We need a housing for the trip striker in a 36 kV fuse link. It guides the striker's pin, keeps out quartz sand of 0.15 to 0.6 mm, and carries 0.7 A (briefly far more in a short circuit) from the lid to the spring's seat.

Measure from the lid's inner face, which is flat between 19.2 and 23.6 mm diameter. Inside that, a tapered well stands 2.5 mm down, 18.1 mm across at its root with a 0.8 mm fillet. The pin's 17.5 mm collar sweeps from 12.5 to 54.5 mm down. Below it stands a 16.5 mm spring, to 97.5 mm. The seat is 17.9 mm across down to 99 mm, 16.8 mm to 101 mm, then 19 mm. Pin, spring and seat go in from below, with the lid already on.

At firing the spring pushes the seat away from the lid with 80 N. A porcelain bore of 22 mm, which may fire 1 mm small, starts 32 mm down at the highest. A copper tag, 6 mm wide, rises 20 mm above the bore's end, with its inner face 10 mm from the axis. Expect 210 °C at the spring, far less at the lid. 20,000 a year.

The part has to conduct, keep sand out and be joined at both ends, so I use soft brass C260 tube, 19 x 0.5 mm, sawn to length and formed cold.

The 18 mm bore gives the pin's collar 0.5 mm of play and the spring 0.75 mm all round. The outside still clears a porcelain bore of 21 mm by 1 mm a side, and the copper tag by 0.5 mm.

At the lid the tube is flanged to 23 mm, inside the 23.6 mm flat. Soldered all round, the flange shuts out sand and passes the current. The mouth has a 1.1 mm radius, because a sharp edge would foul the fillet at the well's root.

The other end stays straight until pin, spring and seat are in. Then it is rolled inward by 0.6 mm a side, into the seat's 16.8 mm waist, over a 1 mm ramp that catches the wider land above.

At firing the wall carries 80 N / (π x 18.5 x 0.5 mm) = 2.8 MPa. Strength asks for no thicker wall, and a thin one is easier to roll.

CAD program (build123d, mm):

```python
"""Striker housing. Tube with a flange that lies under the lid; its other end is rolled into the waist of the spring's seat.
z = 0 is the seat's face under the spring; the lid's inner face lies above it, at z = 97.5."""

from math import copysign
from build123d import *

recess_h = 2
well_h = 2.5
pin_out = 35
collar_l = 4
buffer_l = 10
housing_bore, housing_t, housing_r, housing_flange = 18, 0.5, 0.6, 23
land_l = 1.5
waist_d = 16.8
waist_l = 2
waist_ramp = 1
spring_l = 43
run_up = 1
stroke = pin_out + recess_h + run_up
housing_l = well_h + stroke + buffer_l + collar_l + spring_l


def pressing(line, thickness):
    """A round shell of sheet whose metal lies to the right of the line."""
    face, radii = [Vector(p[:2]) for p in line], [p[2] for p in line[1:-1]]
    right = [(b - a).normalized().cross(Vector(0, 0, 1)) for a, b in zip(face, face[1:])]
    other = [p + (m + n) * thickness / (1 + m.dot(n)) for p, m, n in zip(face, right[:1] + right, right + right[-1:])]
    with BuildPart() as shell:
        with BuildSketch(Plane.XZ):
            with BuildLine():
                FilletPolyline(face, radius=radii)
                FilletPolyline(other, radius=[r + copysign(thickness, m.cross(n).Z) for r, m, n in zip(radii, right, right[1:])])
                Line(face[0], other[0])
                Line(face[-1], other[-1])
            make_face()
        revolve()
    return shell.part


bore, waist, bend = housing_bore / 2, waist_d / 2, housing_r + housing_t

result = pressing([(waist, -land_l - waist_l), (waist, -land_l - waist_ramp, bend), (bore, -land_l, housing_r), (bore, housing_l, bend),
                 (housing_flange / 2, housing_l)], housing_t)
```
